Design the end wall of a winch tube, 400 a year. It carries a shaft bearing, keeps dust and water out of the motor room, and holds a cord guard and an end cap. All distances run from the tube's end face.

- Tube: 76 mm bore, 80 outside, three radial M3 screws 3 mm inside, at 60, 180 and 300°.
- Bearing: sealed, 12 x 28 x 8, outer face 6 mm inside. It must float endwise, since the shaft is located elsewhere. Radial load reaches about 930 N.
- Guard: foot up to 65.7 mm across, on a face 6 mm inside, with three M3 screws on a 18.5 mm radius at 0, 120 and 240°. Its outlet crosses the end wall's rim 9.3 mm outside. The cord bends round a roller in it, 29 mm off the axis, and pushes that with about 280 N, which twists the end wall with 6 N m.
- Cap: 75.6 mm skirt bore, rim 1.5 mm outside, three radial M3 screws 6 mm outside, at the tube screws' angles.
- Inside the tube, a rubber stop beyond 24.5 mm radius reaches to 14 mm from the end; shaft clips 17.2 mm across sit 14 mm in, against the bearing, and 19 mm in.

The cord side gets wet.

The part is a stepped ring with a bearing in its middle, turned from 6061-T6 in two holdings and anodised with its seats masked.

Its 75.94 mm land carries the bearing load straight into the tube, so the screws only keep it from sliding out and from turning. The guard twists it with 6 N m, which is about 50 N on each of the three. A 1.5 mm O-ring sits in a groove 73.6 mm across and is squeezed by a fifth. It lies inboard of the tube's screw holes, so water through those stays outside. The guard's threads are blind for the same reason.

The bearing seat is 9 mm long for an 8 mm bearing, which gives 1 mm of float. Its boss is 43 mm across and passes inside the rubber stop with 3 mm to spare.

Outside, a 1.5 mm flange stops against the tube and takes the cap's rim. A 66 mm recess receives the guard's foot and leaves 4.5 mm of wall for the cap's threads.

The model, in CadQuery:

```python
"""Bulkhead. Its z runs outward from the middle of the tube, whose end face lies at z = 112."""

from math import hypot
import cadquery as cq

SCREW_ANGLES = (60, 180, 300)
TUBE_D = 80
TUBE_BORE = 76
TUBE_END = 112
SLIDE = 0.06
CORE_D = TUBE_BORE - SLIDE  # all that slides into the tube
SPOOL_BEARING, WEB_Z, BULKHEAD_FROM, FLANGE_END, BULKHEAD_END, RECESS_D, CAP_SEAT = (12, 28, 8), 106, 102, 113.5, 121, 66, 75  # 6001, sealed
BEARING_Z = WEB_Z - SPOOL_BEARING[2]
O_RING_Z = 104.2
O_GROOVE_D = 73.6
O_GROOVE_WIDE = 2
TUBE_SCREW_Z, CAP_SCREW_Z, GUARD_SCREW_R, GUARD_THREAD = 109, 118, 18.5, 7.5  # the guard's threads are blind, so that none passes the O-ring by
O_GROOVE = (O_RING_Z - O_GROOVE_WIDE / 2, O_RING_Z + O_GROOVE_WIDE / 2)
BULKHEAD_OUTSIDE = ((43, BEARING_Z - 2.5, 0.5), (43, BULKHEAD_FROM), (CORE_D, BULKHEAD_FROM, 0.3), (CORE_D, O_GROOVE[0]), (O_GROOVE_D, O_GROOVE[0]), (O_GROOVE_D, O_GROOVE[1]), (CORE_D, O_GROOVE[1]), (CORE_D, TUBE_END), (TUBE_D, TUBE_END), (TUBE_D, FLANGE_END), (CAP_SEAT, FLANGE_END), (CAP_SEAT, BULKHEAD_END, 0.5))
BULKHEAD_INSIDE = ((24, BEARING_Z - 2.5), (24, BEARING_Z - 1), (SPOOL_BEARING[1], BEARING_Z - 1), (SPOOL_BEARING[1], WEB_Z, 0.4), (RECESS_D, WEB_Z), (RECESS_D, BULKHEAD_END, 0.4))


def chamfered(contour):
    """A contour's points, with its chamfers; the first and the last corner meet the end faces."""
    points = []
    for k, (d, z, *size) in enumerate(contour):
        if not size:
            points.append((d, z))
            continue
        for other in (contour[k - 1], contour[(k + 1) % len(contour)]):
            span = hypot((other[0] - d) / 2, other[1] - z)
            points.append((d + (other[0] - d) * size[0] / span, z + (other[1] - z) * size[0] / span))
    return points


def half_section(outside, inside):
    """The sketch that a turned piece is revolved from."""
    points = [(d / 2, z) for d, z in chamfered((*outside, *inside[::-1]))]
    return cq.Workplane("XZ").polyline(points).close()


bulkhead = half_section(BULKHEAD_OUTSIDE, BULKHEAD_INSIDE).revolve(360, (0, 0, 0), (0, 1, 0))

screw_holes = (
    cq.Workplane("YZ")
    .workplane(offset=TUBE_BORE / 2 - 6)
    .pushPoints([(0, TUBE_SCREW_Z), (0, CAP_SCREW_Z)])
    .circle(3 / 2)
    .extrude(6)
)
for angle in SCREW_ANGLES:
    bulkhead = bulkhead.cut(screw_holes.rotate((0, 0, 0), (0, 0, 1), angle))

guard_holes = (
    cq.Workplane("XY", origin=(0, 0, WEB_Z))
    .polarArray(GUARD_SCREW_R, 0, 360, 3)
    .circle(3 / 2)
    .extrude(-GUARD_THREAD)
)
bulkhead = bulkhead.cut(guard_holes)

result = bulkhead
```
